At the end of each robot wrist we need a standard tool flange, so that labs can swap the simple hand for a powered one.

Datum: the tool's face at 0, measured back toward the wrist.

- **Tool side:** ISO 9409-1-25-4-M4. Four M4 threads on a 25 mm circle, a 16 mm pilot bore, a 4 mm dowel on the same circle midway between two screws, outside 31.5 mm.
- **Wrist side:** a two-part fork whose end face is 7.5 mm back. It closes on a groove for a collar: 20 mm wide at the bottom and 16 at its mouths, with 45° flanks, from 10 to 15.5 mm back. Two flats 17 mm apart stop it turning.
- **Socket:** an 8 mm round four-pole socket on the axis; its rim rests on the pilot's floor.
- **Load:** the wrist pitch and yaw drives' peak of 5 N·m in bending, and the wrist roll drive's peak of 25 N·m. The latter twists the flange when the wrist is straight, and bends it when the hand is turned 90° aside.

4,000 a year, and tools are changed often.

Almost everything here is round about one axis, so I turn it from bar and then mill the flats and drill the holes. Frequent tool changes wear M4 threads, so I choose 7075-T6, the stronger aluminium, and run the threads right through the 7 mm disc.

- The disc ends 7 mm behind the tool's face. The fork's end is at 7.5, so a gap of 0.5 mm stays open and the fork never closes on the disc.
- A neck of 15.6 mm leads to the vee collar. With the 8 mm bore for the socket its section modulus is 347 mm³, so 25 N·m gives 72 MPa in bending and at most 36 MPa in twist.
- The collar's 45° flanks draw the flange into place as the fork closes. With the groove's own 16, 20 and 17 mm, neck, rim or flats could touch first and leave the flanks loose. So the neck is 15.6 mm, the rim 19.6 and the flats 16.8 apart, while the flanks lie where the groove's do.
- The flats cut the collar only, since at 16.8 mm apart they clear the 15.6 mm neck. They can't hold the twist alone: half of each flat would bear, 18 mm² at a mean lever of 2.2 mm, so 25 N·m would press the fork with over 300 MPa, and its cast aluminium yields at about 160. So the dowel hole is reamed right through, with a twin opposite, and a hardened 4 mm dowel pressed into each stands 5 mm out behind, in a slot in its half of the fork. The first is 16 mm long, and its other end stands 4 mm out in front to locate the tool; the twin is 12 mm long and ends flush with the tool's face. Each takes 1,000 N, which is 56 MPa in the slot.
- I ask the fork's designer for these slots, one in the middle of each half: 4 mm wide with a sliding fit on the dowel, 5.5 mm deep from the end face, and open from the groove out to 15 mm from the axis, so that the halves can close over the dowels.
- The pilot is 4 mm deep. That leaves a 3 mm floor for the socket's rim.

The part in CadQuery (millimetres):

```python
"""Tool flange. The tool's face lies at z = -8.5, and Z points back toward the wrist."""

import cadquery as cq

LEAD = 0.4  # lead-in chamfer of seats and spigots
HUB_VEE, HUB_NECK = 2, 1.5

COLLAR_D, COLLAR_THICK, COLLAR_FLATS = 20, 7, 17  # as the fork's groove has it
COLLAR_PLAY, FLAT_PLAY = 0.2, 0.1  # neck and rim, and each flat, stand this far clear of the groove
FLANGE_BORE, FLANGE_D, FLANGE_WIDTH = 16, 31.5, 7
TOOL_PILOT, TOOL_FACE, TOOL_SOCKET = 4, -8.5, 8
# Both dowels stand out behind, in slots of the fork, and take the twist; the first also locates the tool
TOOL_SCREWS, TOOL_DOWELS = 4, 2
PITCH_CIRCLE = 25
BORE = 4  # M4 threads and dowels alike


def tool_flange_profile():
    """The collar's flanks lie on the groove's; neck and rim are drawn in along them, and touch nothing."""
    r, pilot, back, play = FLANGE_D / 2, FLANGE_BORE / 2, TOOL_FACE + FLANGE_WIDTH, COLLAR_PLAY
    rim, neck = COLLAR_D / 2, COLLAR_D / 2 - HUB_VEE
    high, low, root = COLLAR_THICK - HUB_VEE, HUB_NECK + HUB_VEE, HUB_NECK
    return [(TOOL_SOCKET / 2, COLLAR_THICK), (neck, COLLAR_THICK), (rim - play, high + play), (rim - play, low - play), (neck - play, root - play),
            (neck - play, back), (r, back), (r, TOOL_FACE + LEAD), (r - LEAD, TOOL_FACE),
            (pilot + LEAD, TOOL_FACE), (pilot, TOOL_FACE + LEAD), (pilot, TOOL_FACE + TOOL_PILOT), (TOOL_SOCKET / 2, TOOL_FACE + TOOL_PILOT)]


blank = cq.Workplane("XZ").polyline(tool_flange_profile()).close().revolve(360, (0, 0), (0, 1))

flanks = (
    cq.Workplane("XY", origin=(0, 0, 1))
    .rarray(COLLAR_FLATS - 2 * FLAT_PLAY + 3, 1, 2, 1)
    .rect(3, COLLAR_D)
    .extrude(COLLAR_THICK)
)

face = cq.Workplane("XY", origin=(0, 0, TOOL_FACE - 0.5))
screws = face.polarArray(PITCH_CIRCLE / 2, 45, 360, TOOL_SCREWS).circle(BORE / 2).extrude(FLANGE_WIDTH + 1)
dowels = face.polarArray(PITCH_CIRCLE / 2, 0, 360, TOOL_DOWELS).circle(BORE / 2).extrude(FLANGE_WIDTH + 1)

result = blank.cut(flanks).cut(screws).cut(dowels)
```
